- Keeps hands away from a blower wheel when the filter doors in front are open. ISO 13857 applies.
- It covers a 480 mm round opening in a chamber's back wall. The wheel's nearest edge is 279 mm behind the wall's inner face.
- Datum: the opening's centre. Four M8 threads lie on a 590 mm circle, at 45 degrees to the upright.
- Room on the wall: square posts begin 275 mm to either side, a deck 258 mm below and a roof rib 327 mm above.
- Air: 2.6 m³/s, or 2.6 / 0.181 = 14 m/s in the opening. Guard and the short duct behind it may take 0.15 kPa together.
- It must come off with tools only, to reach the parts behind, and leave through a doorway 700 wide x 350 mm high.
- The air is filtered, with traces of oil.
- One for each machine, 80 a year.

The mesh should be as open as safety allows, since the blower pays for every pascal. ISO 13857 asks for 200 mm behind a 40 mm square opening, and the wheel is 279 mm away. Larger openings would need 850 mm. So I use 40 mm squares with 5 mm webs, which leave 40² / 45² = 79% open. The pressure loss is still to be tested.

A round plate that reached the bolts would be over 600 mm across, and the posts are only 550 mm apart. A 500 mm square reaches them with its corners instead, and clears the deck by 8 mm. The corners are rounded to 100 mm. Turned flat, the plate passes the doorway.

It is laser cut in one piece from 5 mm S235, so there are no wires to weld or work loose. Four 9 mm holes take M8 bolts, which need a spanner. It is painted on its own, because it has to be removable.

The part in CadQuery (millimetres):

```python
"""Inlet guard. Keeps hands at the upper doors from the wheel; it is unbolted to reach the inlet cone."""

from math import cos, hypot, radians, sin
import cadquery as cq

PLATE = 5
M8_CLEAR = 9
GUARD, GUARD_R, GUARD_MESH, GUARD_WEB, GUARD_CIRCLE = 500, 100, 40, 5, 590
SPOOL_BORE = 480


def circle_of(d, count, start=None):
    """Places on a bolt circle; they straddle the axes unless a first angle is given."""
    angles = [radians((180 / count if start is None else start) + k * 360 / count) for k in range(count)]
    return [(d / 2 * cos(a), d / 2 * sin(a)) for a in angles]


def row_of(count, pitch, v):
    return [((k - (count - 1) / 2) * pitch, v) for k in range(count)]


GUARD_HOLES = circle_of(GUARD_CIRCLE, 4)

pitch = GUARD_MESH + GUARD_WEB
steps = [u for u, _ in row_of(GUARD // pitch, pitch, 0)]
guard = (
    cq.Workplane("XY")
    .box(GUARD, GUARD, PLATE, centered=(True, True, False))
    .edges("|Z")
    .fillet(GUARD_R)
    .faces(">Z")
    .workplane(origin=(0, 0, 0))
    .pushPoints(GUARD_HOLES)
    .hole(M8_CLEAR)
    .faces(">Z")
    .workplane(origin=(0, 0, 0))
    .pushPoints([(u, v) for u in steps for v in steps if hypot(u, v) < (SPOOL_BORE + GUARD_MESH) / 2])
    .rect(GUARD_MESH, GUARD_MESH)
    .cutThruAll()
)

result = guard
```
